While a probe's solar panels are folded, each is held by two forks. We need the link between a fork and the damper that steadies it.

In the panel's frame, x runs outward from the roll axis and z up from the body's top. The fork's back is a flat face square to x, 31 mm wide and 56 mm high, and is welded on. The link's axis meets it at (400, 190, 580), midway across and 21 mm above its lower edge. The damper pivots at (157, 75, 352). Its plunger points at the fork and ends in a collar 22 mm across, 106 mm from the pivot, with a spigot beyond it, 19.7 mm across and 20 mm long, for bonding.

The worst load is 200 N on a folded panel's tip, which can put 670 N on one fork along x. It acts about 11 mm off the link's axis. The other side of the panel is a mirror image, and one part should serve both. 24 a year.

The link leans 46° away from x, so 670 N becomes 670 / 0.69 = 970 N along it. I use plain 6061-T6 tube, 22 x 1 mm. Its 20 mm bore leaves 0.15 mm for glue round the spigot, and its outside is flush with the collar.

The 66 mm² section carries 970 N at 15 MPa. The 11 mm offset adds about 11 N·m, or 33 MPa. Together that is 48 MPa, which the metal bears even where the weld has softened it. As a column 352 mm long from pivot to fork, it has an Euler load near 20 kN, twenty times what it carries.

The saw does all the shaping. One end is square and seats on the plunger's collar, which sets the length. The other is mitred 46° to lie flat on the fork's back. On its centre line the tube is 246 mm long. A mitred round tube is symmetrical, so the same piece, turned about its axis, fits left and right.

The model, in OpenSCAD:

```openscad
// Launch strut.

$fn = 96;

BRACKET_Y = 190;
TUBE_D = 22;
WALL = 1;
BARREL_L = 80;
EYE = 20;
LUG_R = 174;
LUG_Z = 352;
FORK_X = 400;
FORK_Z = 580;
STRUT_TURN = atan2(BRACKET_Y, FORK_X);
OUT = [1, 0, 0];

TUBE_AT = EYE + BARREL_L + 6;
STRUT_ENDS = [
    [LUG_R * cos(STRUT_TURN), LUG_R * sin(STRUT_TURN), LUG_Z],
    [FORK_X, BRACKET_Y, FORK_Z]
];

a = STRUT_ENDS[0];
b = STRUT_ENDS[1];
axis = (a - b) / norm(a - b);

// A tube up from the origin, square at the top, its foot cut on a face tilted by mitre toward +x.
module mitred_tube(length, d, wall, mitre) {
    difference() {
        translate([0, 0, -2 * d])
            linear_extrude(length + 2 * d)
                difference() {
                    circle(d = d);
                    circle(d = d - 2 * wall);
                }
        rotate([0, -mitre, 0])
            translate([-3 * d, -3 * d, -6 * d])
                cube(6 * d);
    }
}

// The foot lies on the fork's face, which looks along OUT.
mitred_tube(norm(a - b) - TUBE_AT, TUBE_D, WALL, acos(-axis * OUT));
```
